A 1 in PFA tube, 25.4 mm outside with a 1.6 mm wall, is flared over a fitting's nose. The nut holds and seals it there.

Fitting, measured outward from its stop shoulder (41 mm diameter):
- 1-7/16-12 thread, 36.5 mm major diameter, from 4 to 21 mm
- Nose 27 mm in diameter, ending at 34 mm with a 2 mm x 45° chamfer

Requirements:
- With the nut against the shoulder, the tube is squeezed by about a quarter of its wall
- Liquid at 7 bar cold, 2 bar at 100 °C; acid vapour outside
- Tightened with wet gloves
- 600 a year; no budget for a mould

The squeeze is what matters, so the nut's cone is placed from the face that meets the shoulder. It starts at 32 mm with a diameter of 30.4 and narrows at 45° to 25.8. Against the nose's chamfer that leaves 1.2 mm for a 1.6 mm wall, a squeeze of 25% that no one can overdo.

The 30.4 mm bore just clears the flared tube at 27 + 2 x 1.6 = 30.2 mm. The 25.8 mm hole lets the tube through with 0.4 mm to spare, and a wider mouth, 33 x 7 mm, follows.

The nut is 55 mm across and 46 long. Twelve round-bottomed grooves, 1.7 mm deep, give gloved fingers a hold without sharp corners.

PFA resists liquid and vapour alike. Without a mould, it is turned from rod and the grooves are milled.

The part in FreeCAD (millimetres):

```python
"""Flare nut."""

import FreeCAD as App
import Part
from FreeCAD import Vector

FLARE_THREAD = (36.5, 2.117)  # 1-7/16-12 UN of a 1 in flare fitting
NUT_D = 55
NUT_L = 46
NUT_CHAMFER = 2
NUT_TAPPED, NUT_CORE_L, FLARE_D, TUBE_HOLE = 22, 26, 30.4, 25.8
NUT_CONE_Z = 32  # the cone squeezes the flared tube on the nose, by 25% when the nut meets the fitting's shoulder
MOUTH_D, MOUTH_L = 33, 7
GRIPS, GRIP_D, GRIP_DEPTH, GRIP_L = 12, 5, 1.7, 28  # round-bottomed grooves


def core(thread):
    """Diameter of the hole that a thread is cut into."""
    return round(thread[0] - thread[1], 1)


def rims(part, d, *heights):
    """The circular edges of diameter d at these heights."""
    return [e for e in part.Edges if isinstance(e.Curve, Part.Circle)
            and abs(2 * e.Curve.Radius - d) < 1e-3 and any(abs(e.Curve.Center.z - z) < 1e-3 for z in heights)]


p = Part.makeCylinder(NUT_D / 2, NUT_L)
p = p.makeChamfer(NUT_CHAMFER, rims(p, NUT_D, 0, NUT_L))
p = p.cut(Part.makeCylinder(FLARE_THREAD[0] / 2, NUT_TAPPED))
p = p.cut(Part.makeCylinder(core(FLARE_THREAD) / 2, NUT_CORE_L))
p = p.makeChamfer(1, rims(p, FLARE_THREAD[0], 0))

# 90 degree cone between the flare and the tube hole
cone_l = (FLARE_D - TUBE_HOLE) / 2
p = p.cut(Part.makeCylinder(FLARE_D / 2, NUT_CONE_Z))
p = p.cut(Part.makeCone(FLARE_D / 2, TUBE_HOLE / 2, cone_l, Vector(0, 0, NUT_CONE_Z)))
p = p.cut(Part.makeCylinder(TUBE_HOLE / 2, NUT_L))
p = p.cut(Part.makeCylinder(MOUTH_D / 2, MOUTH_L, Vector(0, 0, NUT_L - MOUTH_L)))

groove = Part.makeCylinder(GRIP_D / 2, GRIP_L,
                           Vector((NUT_D + GRIP_D) / 2 - GRIP_DEPTH, 0, NUT_L - GRIP_L))
for i in range(GRIPS):
    p = p.cut(groove.rotated(Vector(0, 0, 0), Vector(0, 0, 1), (180 + 360 * i) / GRIPS))

result = p.removeSplitter()
Part.show(result)
```
